- Front of a clear freezer drawer: closes the tub, shows the contents and gives a hold for the fingers.
- Datum, mm: x from drawer centre, y back from the tub's open front edge, z up from the shelf.
- Tub: side walls' outer faces at x ±193 at the rim, z 156; 2.5 thick; floor's underside at z 1.
- A white grip rail, 406 long, covers the top 26 of the front and its top edge.
- Stop blocks on the cabinet walls reach in to x ±194, at z 141 to 150, with faces at y 0.15. The front must meet them on closing.
- Cabinet walls: x ±209. The drawer above begins at z 213.
- Boxes stacked to z 108 must fit right up to the front.
- Pull: up to 40 N. Temperature: −35 °C. Wiped with ethanol.
- 4,000 a year.

The front is a 3 mm plate, 406 mm wide, with its top at z 200. It overlaps each stop block by about 9 mm and leaves 6 mm to the cabinet walls. Clear polystyrene shows the contents and welds to a tub of the same plastic.

The hold is a recess, 26 mm deep at the top. Its opening runs from z 128 to 192, and the rail covers it down to z 174. Fingers enter through the 46 mm below the rail and hook up behind it. A moulded lip there would be an undercut; with the rail added later, the recess pulls straight out forward.

The recess floor slopes up toward the back. With its wall, 3.4 to 3.9 mm thick on this slope, it starts at z 125, above the two layers of boxes.

Polystyrene is brittle in the cold and can craze under ethanol, so the loaded weld to the tub needs a test.

CAD program (FreeCAD, mm):

```python
"""Drawer front. A clear plate with a finger recess behind the grip rail.

Here y counts back from the cabinet's front face; the tub's open front edge is at y 37.
"""

import FreeCAD as App
import Part
from FreeCAD import Vector

WALL = 2.5
FRONT_HALF = 203
FRONT_Y = 34
FRONT_T = 3
TALL = 200
TUB_Y = FRONT_Y + FRONT_T

height = TALL


def tub(grow, start):
    """The recess, tapering from the plate to its back, larger by grow."""
    return Part.makeWedge(
        -178 - grow, start, height - 72 - grow,
        height - 30 - grow, -160 - grow,
        178 + grow, FRONT_Y + 26 + grow, height - 8 + grow,
        height - 9 + grow, 160 + grow)


front = Part.makeBox(2 * FRONT_HALF, FRONT_T, height - 1, Vector(-FRONT_HALF, FRONT_Y, 1))
corners = [e for e in front.Edges if abs(e.BoundBox.YLength - FRONT_T) < 0.01]
front = front.makeFillet(3, corners)

front = front.fuse(tub(WALL, TUB_Y)).removeSplitter()
front = front.cut(tub(0, FRONT_Y)).removeSplitter()

result = front
Part.show(result)
```
